- The soft outer section of a pool robot's scrubbing brush. Owners replace it by hand, with the roller in place.
- Datum: the section's inner end on the roller axis; outward is positive. Its place runs from 0 to 56 mm.
- Roller: 44 mm across, with a key 2.5 mm wide and 1.2 mm high along one side. Opposite the key lies a flat with two studs, at 14 and 42 mm. Their necks are 6 x 2.5 mm and rise 2.8 mm from the flat, under heads 10 mm long.
- The next section's wipers overhang this one up to 11 mm, beyond 38 mm radius, at every 30 degrees from the key except over the studs.
- Screw heads on the side wall reach in to 54.6 mm, between 27 and 35 mm radius.
- The axis runs 45 mm above the floor; the nearest wall is 51 mm away.
- 104 rpm, up to 0.5 N m for the whole roller.
- 120,000 a year.

To scrub, the blades must press on the floor, so I make the brush 95 mm across. It reaches 2.5 mm past the floor line and bends there, which calls for a soft TPE. The blades thin from 1.8 mm at the root to 1.1 mm at the tip.

A 2.6 mm sleeve carries 22 blades, 47 mm long. They stand 7.5 degrees off the neighbour's wipers, so the two don't meet. Eleven wipers cover the last stretch to 56 mm. Each has a stalk only 4.4 mm wide and spreads beyond 38 mm radius, so it passes the screw heads.

With one stack of blades, the mould draws off along the axis. For changing by hand the sleeve is slit, and a tab from each edge buttons over a stud through a 6.2 mm hole. No blades stand there, which leaves room for a thumb, and in the mould for a slide from that side, which forms the holes and the gap between the tabs. A keyway takes the torque.

CAD program (CadQuery, mm):

```python
"""Outer brush. z runs outward along the roller's axis; the section's inner end lies at z = 79."""

import cadquery as cq

BRUSH_D, BRUSH_X, BRUSH_L, BLADE_ROWS, BLADE_L, BLADE_STEP, BLADE_T = 95, 5, 135, 24, 47, 54, (1.8, 1.1)  # a blade thins from root to tip
ROLLER_D = 44
SLEEVE_T, RINGS, TAB_REACH, STUD_L = 2.6, (0, 25, 79, BRUSH_L), 7, 6  # where the brush's rings part, and how far their tabs reach past the studs


def ring_of(count, shape, start=0.0):
    return [shape.rotate((0, 0, 0), (0, 0, 1), start + 360 * k / count) for k in range(count)]


def studs(k):
    """Where the two tabs of one of the brush's rings are buttoned on the roller."""
    start, end = RINGS[k : k + 2]
    return [start + share * (end - start) for share in (0.25, 0.75)]


def brush_seam(k):
    """The slits at the ends of a ring's tabs, the gap between these, and their buttonholes"""
    (start, end), middle = RINGS[k : k + 2], sum(studs(k)) / 2
    depth = SLEEVE_T + 2
    return (
        cq.Workplane("XZ", origin=(0, ROLLER_D / 2 - 2, 0))
        .moveTo(-TAB_REACH, (start + middle) / 2)
        .rect(1, middle - start)
        .extrude(-depth)
        .moveTo(TAB_REACH, (middle + end) / 2)
        .rect(1, end - middle)
        .extrude(-depth)
        .moveTo(0, middle)
        .rect(2 * TAB_REACH + 1, 1)
        .extrude(-depth)
        .pushPoints([(0, z) for z in studs(k)])
        .rect(2.6, STUD_L + 0.2)
        .extrude(-depth)
    )


k = 2

bore, tip, (root, edge), (start, end), z = ROLLER_D / 2 - 0.1, BRUSH_D / 2, BLADE_T, RINGS[k : k + 2], k * BLADE_STEP - BRUSH_X

taper = (
    cq.Workplane("XY")
    .polyline([(bore, -root / 2), (tip + 1, -edge / 2), (tip + 1, edge / 2), (bore, root / 2)])
    .close()
    .extrude(BRUSH_L)
)
blade = (
    cq.Workplane("XZ")
    .moveTo((bore + 1 + tip) / 2, z)
    .rect(tip - bore - 1, BLADE_L)
    .extrude(root, both=True)
    .edges("|Y and >X")
    .fillet(17)
    .intersect(taper)
)

half_wiper = [(bore + 1, 2.2), (tip - 9, 2.2), (tip - 7, 14), (tip, 14)]
wiper_z = z + BLADE_STEP / 2
wiper = (
    cq.Workplane("XZ")
    .polyline([(r, wiper_z - half) for r, half in half_wiper] + [(r, wiper_z + half) for r, half in half_wiper[::-1]])
    .close()
    .extrude(root, both=True)
    .edges("|Y")
    .filter(lambda e: e.Center().x > tip - 8)
    .fillet(2)
    .intersect(taper)
)

ring = cq.Workplane("XY", origin=(0, 0, start)).circle(bore + SLEEVE_T).extrude(end - start - 0.2)
for shape in ring_of(BLADE_ROWS, blade, start=90 + 180 / BLADE_ROWS)[1:-1]:
    ring = ring.union(shape)
for shape in ring_of(BLADE_ROWS // 2, wiper, start=90)[1:]:
    ring = ring.union(shape)

keyway_h = ROLLER_D / 2 + 1.3
keyway = cq.Workplane("XY").moveTo(0, -keyway_h / 2).rect(2.6, keyway_h).extrude(BRUSH_L)
ring = ring.cut(cq.Workplane("XY").circle(bore).extrude(BRUSH_L).union(keyway))

result = ring.cut(brush_seam(k))
```
